- Job: closes the right side of a bench machine's electronics housing, which holds 230 V parts.
- Datum: x = 0 is the outer face, y counts rearward from the column's axis, z up from the base plate.
- Base plate: two M3 clearance holes, 9 mm inward, at y = −58 and 6, with screws from below.
- Cover: its inner skin runs up the front at y = −84.5 to z = 74.9, slopes 18° to y = −29.8, then lies level at z = 92.7 back to y = 28.5.
- Back panel: butts on the inner face, its outer face at y = 28.5.
- A 6 mm cable passes at y = −77, z = 18, in a grommet for a 10 mm hole. A 2.5 mm lead passes at y = −51, z = 76.5, in one for a 5 mm hole. Both must come out with their plugs on.
- Oily dust outside; the housing is earthed.
- 300 a year.

The panel carries little load. It must close the housing, join the earthed back panel and let two cables out. Sheet steel DC01, 1.5 mm thick, is cheap to laser, bend and weld, and the outline needs no tooling at 300 a year.

The edge follows the cover's inner skin, so the cover closes over it. If it lay on that skin with no gap, paint and bending tolerance would jam the cover. The front, sloping and top edges therefore stand 0.5 mm back from the skin, and the rear edge stays flush with the back panel. The left side's designer is asked for the same 0.5 mm, because the cover closes over both. Fine dust can enter by this crack while the housing's fan, which blows inward, stands still. A 14 mm foot flange turns inward with a 1 mm inside radius. It carries two 4.2 mm holes for clinch nuts, because the screws come from below and loose nuts would need a second hand inside. The flange stops short of both ends, with relief beside the bend.

Plain holes would force the plugs off. The 10 mm hole therefore opens to the front edge by a 6.5 mm slot, and the 5 mm hole to the sloping edge by a 3 mm slot. The leads are laid in sideways. The cover's skin ends flush with the panel's outer face, so it covers only the slots' mouths. The large grommet's 14 mm flange reaches the panel's edge and hides its slot but for 0.8 mm at the corners. Above the small one's 8 mm flange, 3 × 4.8 mm would stay open to the oily dust. Once the lead is in, that slot is closed from inside with self-adhesive polyester tape, 10 mm wide, from the grommet to the edge. The tape is trimmed along the edge, so that the cover can't catch it, and is renewed whenever the lead has been out.

The part in build123d (millimetres):

```python
"""Right side."""

import functools
import math
from build123d import *

SLEEVE = 6
BASE_TOP = 28
HOUSING_Y = (-86, 30)
HOUSING_FRONT = 76
SLOPE = 18
SLOPE_END = -30
HOUSING_TOP = HOUSING_FRONT + (SLOPE_END - HOUSING_Y[0]) * math.tan(math.radians(SLOPE))
SHEET, BEND_R = 1.5, 1
COVER_GAP = 0.5  # between the panel's edge and the cover's inner skin, for paint and bending tolerance
BACK_TOP = HOUSING_TOP - SHEET - BEND_R - 0.2  # the back panel
FLANGE, FLANGE_Y, FLANGE_HOLE, FLANGE_SCREWS_Y, CLINCH_HOLE = 14, (-70, 18), 9, (-58, 6), 4.2
SWEEP_PORT = (-77, 18)
LEAD = 2.5
SLOT_ROOM = 0.5
SWEEP_GROMMET = (10, 7, 14, 2)
SENSOR_GROMMET = (5, 3, 8, 1.5)
CRANK_Y = -51
BLOCK_Z = (80, 117)
BLOCK_LEVEL = 24.5
LOW = (Align.CENTER, Align.CENTER, Align.MIN)


class Notes:
    holes, outside, inside = [], [], []


def piece(build):
    """Builds a piece once, and notes its holes and outline on the function."""
    @functools.wraps(build)
    @functools.cache
    def make():
        Notes.holes, Notes.outside, Notes.inside = [], [], []
        part = build()
        make.holes, make.outside, make.inside = Notes.holes, Notes.outside, Notes.inside
        return part
    return make


def across(y):
    """A sketch plane with x to the right and z up; a positive extrusion comes toward the front."""
    return Plane.XZ.offset(-y)


def span(x0, x1, y0, y1, r=0, mode=Mode.ADD):
    """A rectangle by its sides."""
    with Locations(((x0 + x1) / 2, (y0 + y1) / 2)):
        RectangleRounded(x1 - x0, y1 - y0, r, mode=mode) if r else Rectangle(x1 - x0, y1 - y0, mode=mode)


def round_off(sketch, corners, r):
    """Rounds the corners of a sketch that lie nearest these points."""
    fillet([min(sketch.vertices(), key=lambda v: math.dist((v.X, v.Y), c)) for c in corners], r)


def housing_outline(inset, foot):
    """The housing seen from its side, as (y, z), so far inside its skin."""
    lean = inset * math.tan(math.radians(SLOPE / 2))
    knee = inset * math.tan(math.radians(45 - SLOPE / 2))
    corners = [(HOUSING_Y[0] + inset, HOUSING_FRONT - knee), (SLOPE_END + lean, HOUSING_TOP - inset), (HOUSING_Y[1] - inset, HOUSING_TOP - inset)]
    with BuildSketch(mode=Mode.PRIVATE) as outline:
        Polygon((HOUSING_Y[1] - inset, foot), *corners[::-1], (HOUSING_Y[0] + inset, foot), align=None)
        round_off(outline, corners, BEND_R + SHEET - inset)
    return outline.sketch


def side_panel(inward):
    """A side of the housing with its foot flange; the outer face lies on x = 0."""
    bend = BEND_R + SHEET
    with BuildPart(mode=Mode.PRIVATE) as side:
        with BuildSketch(Plane.YZ):
            add(housing_outline(SHEET + COVER_GAP, 0))
            span(FLANGE_Y[1], HOUSING_Y[1] - SHEET, 0, BACK_TOP)  # the rear edge stays flush with the back panel
            span(FLANGE_Y[0] - SHEET, FLANGE_Y[1] + SHEET, -1, bend + 1, mode=Mode.SUBTRACT)  # bend relief
            span(*FLANGE_Y, bend, bend + 2)
        extrude(amount=inward * SHEET)
        with BuildSketch(across(FLANGE_Y[1])):
            with Locations((inward * bend, bend)):
                Circle(bend)
                Circle(BEND_R, mode=Mode.SUBTRACT)
            span(*sorted((0, inward * bend)), 0, bend, mode=Mode.INTERSECT)
            span(*sorted((inward * bend, inward * FLANGE)), 0, SHEET)
        extrude(amount=FLANGE_Y[1] - FLANGE_Y[0])
        with Locations(*[(inward * FLANGE_HOLE, y, 0) for y in FLANGE_SCREWS_Y]):
            Cylinder(CLINCH_HOLE / 2, SHEET, align=LOW, mode=Mode.SUBTRACT)
    return side.part


SENSOR_PORT = (CRANK_Y, BLOCK_Z[0] + BLOCK_LEVEL - BASE_TOP)


@piece
def make_right_side():
    with BuildPart() as side:
        add(side_panel(-1))
        with BuildSketch(Plane.YZ):  # each lead is laid in by a slot; the sensor lead's is then taped over from inside
            with Locations(SWEEP_PORT):
                Circle(SWEEP_GROMMET[0] / 2)
                Rectangle(20, SLEEVE + SLOT_ROOM, align=(Align.MAX, Align.CENTER))
            with Locations(SENSOR_PORT):
                Circle(SENSOR_GROMMET[0] / 2)
                Rectangle(LEAD + SLOT_ROOM, 20, align=(Align.CENTER, Align.MIN))
        extrude(amount=-SHEET, mode=Mode.SUBTRACT)
    return side.part


result = make_right_side()
```
